Job: the fixed pole of a small trip solenoid. It draws the plunger in, stops it, and lets a push rod pass through to strike the trip lever.

Measure along the axis from the inner face of the steel yoke, positive towards the plunger.

- The yoke is 1.2 mm thick with a 4.2 mm hole. The core must stay fixed to it through repeated blows. A slider waits 1.0 mm beyond its outer face.
- A plastic sleeve with a 5.17 mm bore surrounds the core and must stay on it.
- The plunger, 4.5 mm in diameter, rests at 11.3 mm and stops at 6.8 mm.
- The push rod is 2.2 mm in diameter. Its collar, 3.2 mm in diameter and 0.9 thick, sits on the plunger's face.
- The return spring is 3.1 mm outside, 2.7 inside, 11.2 long when free, 0.094 N/mm, and solid at about 2 mm. It presses on the collar and needs 0.3 N at rest.

600,000 a year.

Soft C10C steel carries flux well, can be cold headed and can be riveted, so one zinc-plated piece is both pole and fastening.

The body is 5.2 mm in diameter and 6.8 long, which puts its face where the plunger must stop. A knurl and 0.03 mm of interference hold the sleeve. A 4 mm spigot passes through the yoke and is spread to a head 4.9 mm wide and 0.4 thick, clear of the slider.

A 2.5 mm bore gives the rod 0.15 mm all round. In front it opens into a pocket 3.5 mm wide and 4 deep for the spring, which sits on the shoulder at 2.8 mm. At rest the spring is 10.4 - 2.8 = 7.6 mm long and gives 3.6 x 0.094 = 0.34 N. With the plunger in, it is 3.1 mm long, still short of solid.

The collar also enters the pocket, so the plunger lands on steel.

CAD program (CadQuery, mm):

```python
"""Core. The knurl on its body is drawn plain."""

import cadquery as cq

YOKE_T = 1.2
CORE_D, CORE_L, SPIGOT_D, CORE_POCKET_D, CORE_POCKET_L = 5.2, 6.8, 4, 3.5, 4
CORE_BORE, CORE_HEAD = 2.5, (4.9, 0.4)

head = CORE_HEAD

core = (
    cq.Workplane("XY")
    .circle(CORE_D / 2)
    .extrude(CORE_L)
    .faces("<Z")
    .workplane()
    .circle(SPIGOT_D / 2)
    .extrude(YOKE_T)
    .faces("<Z")
    .workplane()
    .circle(head[0] / 2)  # riveted over the yoke
    .extrude(head[1])
    .faces(">Z")
    .workplane()
    .cboreHole(CORE_BORE, CORE_POCKET_D, CORE_POCKET_L)
)

result = core
```
